A thrust bearing sits in an aluminium block, its outer face 7.5 mm below the block's face, at the bottom of an M24 x 1 thread. Design the piece that clamps its outer ring and closes the hole against dust, without standing out of the block. The ring's flat face runs from 16.5 to 18.4 mm in diameter and may push outward with 3,400 N. A locknut 15 mm in diameter and 6 mm long turns with the screw on the bearing's inner ring and must not be touched. A radial M3 set screw, 3.5 mm from the bearing, will hold the piece. Fitters use a two-lug spanner. The number needed is 1,000 a year.

A cup-shaped threaded cap does both jobs. It is turned from free-cutting steel, with rim, pocket and thread in one chucking, so that the rim bears square on the ring.

The unthreaded nose is 18.8 mm across at its tip and 1.5 mm long, and reaches the ring ahead of the thread. It touches about 50 mm², which gives 68 MPa at 3,400 N. Behind it the M24 thread has about 4.5 full turns, and the set screw lands on them.

The pocket is 16 mm wide and 6.4 mm deep, leaving 0.5 mm round the locknut and 0.4 mm over it. The floor is only 1 mm thick, as it just keeps dust out. At 7.4 mm overall the cap ends 0.1 mm under the block's face. Two spanner slots, 3 mm wide and 1.5 mm deep, reach 2.5 mm in from the rim and stop 1.5 mm short of the pocket.

The part in CadQuery (millimetres):

```python
"""Bearing retainer. M24 x 1 cap that clamps the fixed bearing's outer ring and covers the locknut. Its rim is z = 0."""

import cadquery as cq

EDGE_BREAK = 0.3
THROUGH_D = 16
RETAINER_D, RETAINER_L, RETAINER_FLOOR, THREAD_CHAMFER = 24, 7.4, 1, 0.7
RETAINER_NOSE = (18.8, 1.5)  # reaches the outer ring ahead of the thread
SPANNER_SLOT, SLOT_REACH = (3, 1.5), 2.5


def turned(outline):
    """A solid of revolution about z, from its corners (radius, z)."""
    return cq.Workplane("XZ").polyline(outline).close().revolve(360, (0, 0, 0), (0, 1, 0))


def spanner_slots(d):
    """Two slots in the rim of a round nut, on its y axis."""
    return cq.Sketch().rarray(1, d, 1, 2).slot(2 * SLOT_REACH - SPANNER_SLOT[0], SPANNER_SLOT[0], angle=90)


bore, thread, floor = THROUGH_D / 2, RETAINER_D / 2, RETAINER_L - RETAINER_FLOOR
nose, step = RETAINER_NOSE[0] / 2, RETAINER_NOSE[1]
retainer = turned([(bore + EDGE_BREAK, 0), (nose, 0), (nose + step, step), (thread - THREAD_CHAMFER, step), (thread, step + THREAD_CHAMFER), (thread, RETAINER_L - THREAD_CHAMFER),
                   (thread - THREAD_CHAMFER, RETAINER_L), (0, RETAINER_L), (0, floor), (bore, floor), (bore, EDGE_BREAK)])
slots = cq.Workplane("XY", origin=(0, 0, RETAINER_L)).placeSketch(spanner_slots(RETAINER_D)).extrude(-SPANNER_SLOT[1])

result = retainer.cut(slots)
```
